The liquid tanks on our spraying vehicle stand in a rectangular tray made of four aluminium angles. I need the piece that ties two of them together at a corner: four per vehicle, 120 a year.

Datum is the tray's outer lower corner. The angles are 40 × 40 × 4 mm with their upright legs outside, meeting at 90°. Both are mitred and stop 2 mm short of the corner. The tanks fill the inside, so put nothing bulky there. Below the tray's underside there are 8 mm to the deck.

In a hard stop the liquid pushes on the front angle, and one corner sees about 100 N trying to open it. Water and crop chemicals run over it. Hands grip the tray here, so no sharp corner please.

With the tanks inside, the joint belongs outside. A 2 mm strip wraps the corner, reaching 40 mm along each angle and the full 40 mm up. Its fold has a 2 mm inside radius, which fits exactly in the gap the angles leave, so the strip lies flat on both and the hand meets a round corner. Below, it drops 5 mm past the tray and still clears the deck by 3.

Welding would pull the thin angles out of square, so each leg gets two 5 mm aluminium rivets. They are staggered, at 15 and 29 mm from the corner and 30 and 14 mm up, which resists twisting, and each sits at least two diameters from an edge. The 100 N is only 2.5 MPa in shear on two rivets. The fold bears more, as the push bends it open: at worst it acts at the outer rivet, 30 mm out, and 100 × 30 / (45 × 2² / 6) is 100 MPa. 5052-H32 yields at 160 MPa or more, so the fold holds.

Aluminium on aluminium avoids galvanic corrosion. 5052 is laser cut, bent once and tumbled.

The four free corners of the legs are rounded to 5 mm in the laser cut. Left square, they would catch a hand, as tumbling only breaks their edges. The rounds stay clear of the rivets and leave their edge distances as they are.

CAD program (CadQuery, mm):

```python
"""Corner plate. Origin at the tray's lower corner."""

import cadquery as cq

ANGLE = 40
CORNER_T, CORNER_LEG, CORNER_DROP = 2, 40, 5
CORNER_R = 5  # of the legs' free corners, where hands grip
CORNER_RIVETS = ((15, 30), (29, 14))
RIVET_HOLE = 5.1

t, z = CORNER_T, (-CORNER_DROP, ANGLE)
plate = (
    cq.Workplane("XY", origin=(0, 0, z[0]))
    .moveTo(CORNER_LEG, -t)
    .lineTo(t, -t)
    .tangentArcPoint((-t, t), relative=False)
    .lineTo(-t, CORNER_LEG)
    .lineTo(0, CORNER_LEG)
    .lineTo(0, t)
    .tangentArcPoint((t, 0), relative=False)
    .lineTo(CORNER_LEG, 0)
    .close()
    .extrude(z[1] - z[0])
    .edges("(|Y and >X) or (|X and >Y)")
    .fillet(CORNER_R)
)

for plane, depth in (("XZ", t), ("YZ", -t)):
    rivets = cq.Workplane(plane).pushPoints(CORNER_RIVETS).circle(RIVET_HOLE / 2).extrude(depth)
    plate = plate.cut(rivets)

result = plate
```
